- Holds the upper clamp of a robot's main cable bundle, high enough for the bundle to twist as the robot turns.
- Datum: midway between two M6 threads, 52 mm apart and level, in an upright milled seat on the turret. A ledge runs across the seat 10 mm below them.
- Clamp: 71 × 30 mm sole, two M6 screws 52 apart. The middle of its sole belongs 42 mm to one side, 250 up and 1.6 in front of the seat, leaning back 10 degrees.
- A cable guide is screwed to the front with two M5 screws, 36 up, at 0 and at 11 mm to the other side.
- Passes between a motor, whose flank stands 41 mm to the clamp's side and 166 high, and a round gear unit, 290 mm across, with its middle 150 to the other side and 141 up.
- Allow for a hand pulling with 100 N at the clamp, and 3 N m of twist from the cables.
- Indoor, some splashes. 3,000 a year.

One strip of 8 mm mild steel does this: cut by laser, bent once by 10 degrees, then drilled and tapped. 8 mm is thick enough to hold the M6 and M5 threads directly, so no nuts are needed behind it.

The foot is 72 mm wide for the two screws. Its lower edge stands on the ledge, which sets the bracket upright. A 100 N pull to the front tips the bracket about that edge, 260 mm below the clamp, with 26 N m; over the 10 mm from the edge up to the screws, each M6 carries 1.3 kN.

Above the foot the strip moves over to the clamp's side in a 30 mm stem, 5 mm clear of the motor and 11 of the gear unit. At the stem's root, 160 mm below the clamp, the pull gives 16,000 / 320 = 50 MPa against a yield of 235, and the cables' twist adds little. The head widens to 72 mm again for the clamp's sole.

The inner corner where foot and stem meet has a 40 mm radius, so the stress doesn't gather there. Zinc plating protects the cut edges.

The part in CadQuery (millimetres):

```python
"""Trunk bracket. Its origin is the brief's datum; x runs to the clamp's side, y up and z to the front.

TURRET_LUG_FACE, TRUNK_PASS and GUIDE_AT are in the robot's coordinates, where z is up and the clamp's side is -x.
"""

import math
import cadquery as cq

TAP_SIZE = {"clamp": 6, "guide": 5}
CLEARANCE = {4: 4.5, 5: 5.5, 6: 6.6, 8: 9, 10: 11, 12: 13.5, 16: 17.5}
TRUNK_CLAMP = (71, 30, 4)
TRUNK_BOLTS = 52  # the distance between the two screws
BRACKET_T = 8
BRACKET_BEND = 12
J2_Z = 565
TURRET_LUG_FACE = (0, -29, 424)
LUG_LEDGE = 10  # how far under the screws a ledge sets the trunk's bracket upright
TRUNK_PASS = (-42, 7, J2_Z)  # a point on the cables' way; only its x is used here, to place the clamp
MAST_WIDTH, MAST_KNEE, MAST_TILT = 72, 212, 10  # the head leans back by the tilt, in degrees
MAST_FRONT, MAST_BACK = (side * MAST_WIDTH / 2 - TRUNK_PASS[0] for side in (-1, 1))
MAST = [(-MAST_WIDTH / 2, -LUG_LEDGE, 3), (MAST_WIDTH / 2, -LUG_LEDGE, 3), (MAST_WIDTH / 2, 172, 8), (MAST_BACK, 184, 8), (MAST_BACK, MAST_KNEE, 0),
        (MAST_FRONT, MAST_KNEE, 0), (MAST_FRONT, 90, 40), (-MAST_WIDTH / 2, 15, 8)]
TILT_SIN, TILT_COS = math.sin(math.radians(MAST_TILT)), math.cos(math.radians(MAST_TILT))
MAST_HEAD_FACE = cq.Plane(
    origin=(0, MAST_KNEE + BRACKET_BEND * TILT_SIN, BRACKET_BEND * (TILT_COS - 1)),
    xDir=(1, 0, 0),
    normal=(0, TILT_SIN, TILT_COS),
)
MAST_HEAD_LENGTH = 50
GUIDE_AT = (-35, 5, 460)
GUIDE_BOLTS = (40.5, 11)  # the middle of the two screws, from GUIDE_AT, and the distance between them

# the upright plate
bracket = cq.Workplane("XY").polyline([(x, y) for x, y, _ in MAST]).close().extrude(BRACKET_T)
for x, y, radius in MAST:
    if radius:
        bracket = bracket.edges(cq.selectors.NearestToPointSelector((x, y, BRACKET_T / 2))).fillet(radius)

# the bend
bend_axis = -BRACKET_BEND - BRACKET_T / 2
bend = (
    cq.Workplane("XZ", origin=(-TRUNK_PASS[0], MAST_KNEE, BRACKET_T / 2))
    .rect(MAST_WIDTH, BRACKET_T)
    .revolve(MAST_TILT, (0, bend_axis), (-1, bend_axis))
)

# the head
head = (
    cq.Workplane(MAST_HEAD_FACE)
    .center(-TRUNK_PASS[0], MAST_HEAD_LENGTH / 2)
    .rect(MAST_WIDTH, MAST_HEAD_LENGTH)
    .extrude(BRACKET_T)
    .faces(">Y")
    .edges("not |X")
    .fillet(4)
)
bracket = bracket.union(bend).union(head)

# clearance holes for the lug's screws
mast_holes = cq.Workplane("XY").rarray(TRUNK_BOLTS, 1, 2, 1).circle(CLEARANCE[6] / 2).extrude(BRACKET_T)

# threads for the clamp and the cable guide
clamp_threads = (
    cq.Workplane(MAST_HEAD_FACE)
    .center(-TRUNK_PASS[0], MAST_HEAD_LENGTH - TRUNK_CLAMP[1] / 2)
    .rarray(TRUNK_BOLTS, 1, 2, 1)
    .circle(TAP_SIZE["clamp"] / 2)
    .extrude(BRACKET_T)
)
guide_threads = (
    cq.Workplane("XY")
    .center(-(GUIDE_AT[0] + GUIDE_BOLTS[0]), GUIDE_AT[2] - TURRET_LUG_FACE[2])
    .rarray(GUIDE_BOLTS[1], 1, 2, 1)
    .circle(TAP_SIZE["guide"] / 2)
    .extrude(BRACKET_T)
)

result = bracket.cut(mast_holes).cut(clamp_threads).cut(guide_threads)
```
